The last gear but one in a small robot's wheel drive, 3,000 a year. It runs on a fixed 2 mm steel pin. Heights are from the gearbox's inner face: another gear's hub ends below it at 12.45 mm, and the housing wall is above it at 17.3 mm.

The second axis is 11.15 mm away. There an acetal pinion, 17 teeth, module 0.5, shift +0.2, up to 14.55 mm high, drives this gear at 28:17. This gear drives the acetal wheel gear at 31:14. That one has 31 teeth, shift −0.2, is 16.3 mm across, and lies from 14.7 to 16.8 mm.

The motor's pinion passes underneath. It comes within 5.45 mm of the pin and reaches up to 11.95 mm. The wheel gear takes 65 mN m when stalled. The box is greased, and this gear turns at up to 390 rpm.

Both neighbours are acetal, so this gear is moulded in nylon. The ratios give 28 teeth for the wheel and 14 for the pinion.

The heights are tight. The 28-tooth wheel is 14.8 mm across and overlaps both the motor's pinion below and the 31-tooth gear above. It therefore lies from 12.6 to 14.3 mm, which leaves 0.65 mm below and 0.4 mm above. The pinion goes on to 17.15 mm, 0.15 mm short of the wall, so it covers the full 2.1 mm face of its partner.

That mesh carries the most force in the drive: 65/7.75 = 8.4 N at stall, or about 27 MPa in bending with a form factor of 0.3. A shift of +0.2 thickens the 14 teeth at the root. Under them 1.85 mm of wall is left round the 2.15 mm bore.

CAD program (CadQuery, mm):

```python
"""Small gear."""

import math
import cadquery as cq

LEAD_IN = 0.3
PIN_D = 2
MODULE = 0.5
PRESSURE_ANGLE = 20
DEDENDUM = 1.35
TOOTH_THINNING = 0.08
PIN_PLAY = 0.15
STAGES = [(9, 36, 0.3), (17, 28, 0.2), (14, 31, 0.2)]  # pinion, wheel, profile shift
SMALL_Z = (12.6, 14.3, 17.15)


def polar(r, angle):
    return r * math.cos(math.radians(angle)), r * math.sin(math.radians(angle))


def teeth(count, shift, first, z0, z1, addendum=1.0):
    """An involute wheel from z0 to z1 with one tooth at the angle first."""
    alpha, pitch_r = math.radians(PRESSURE_ANGLE), MODULE * count / 2
    base, tip, root = pitch_r * math.cos(alpha), pitch_r + MODULE * (addendum + shift), pitch_r - MODULE * (DEDENDUM - shift)
    thickness = MODULE * (math.pi / 2 + 2 * shift * math.tan(alpha)) - TOOTH_THINNING
    middle = (base + tip) / 2

    def flank(r, k, side):
        roll = math.acos(min(1, base / r))
        half = thickness / 2 / pitch_r + math.tan(alpha) - alpha - math.tan(roll) + roll
        return polar(r, first + 360 * k / count + side * math.degrees(half))

    profile = cq.Workplane("XY", origin=(0, 0, z0)).moveTo(*flank(root, -1, 1))
    for k in range(count):
        profile = (
            profile.lineTo(*flank(root, k, -1))
            .lineTo(*flank(base, k, -1))
            .threePointArc(flank(middle, k, -1), flank(tip, k, -1))
            .lineTo(*flank(tip, k, 1))
            .threePointArc(flank(middle, k, 1), flank(base, k, 1))
            .lineTo(*flank(root, k, 1))
        )
    return profile.close().extrude(z1 - z0)


wheel = teeth(STAGES[1][1], -STAGES[1][2], 180 / STAGES[1][1], *SMALL_Z[:2])
pinion = teeth(STAGES[2][0], STAGES[2][2], 180 / STAGES[2][0], *SMALL_Z[1:], addendum=0.95)

result = (
    wheel.union(pinion)
    .faces("<Z")
    .workplane(origin=(0, 0, 0))
    .cskHole(PIN_D + PIN_PLAY, PIN_D + PIN_PLAY + 2 * LEAD_IN, 90)
)
```
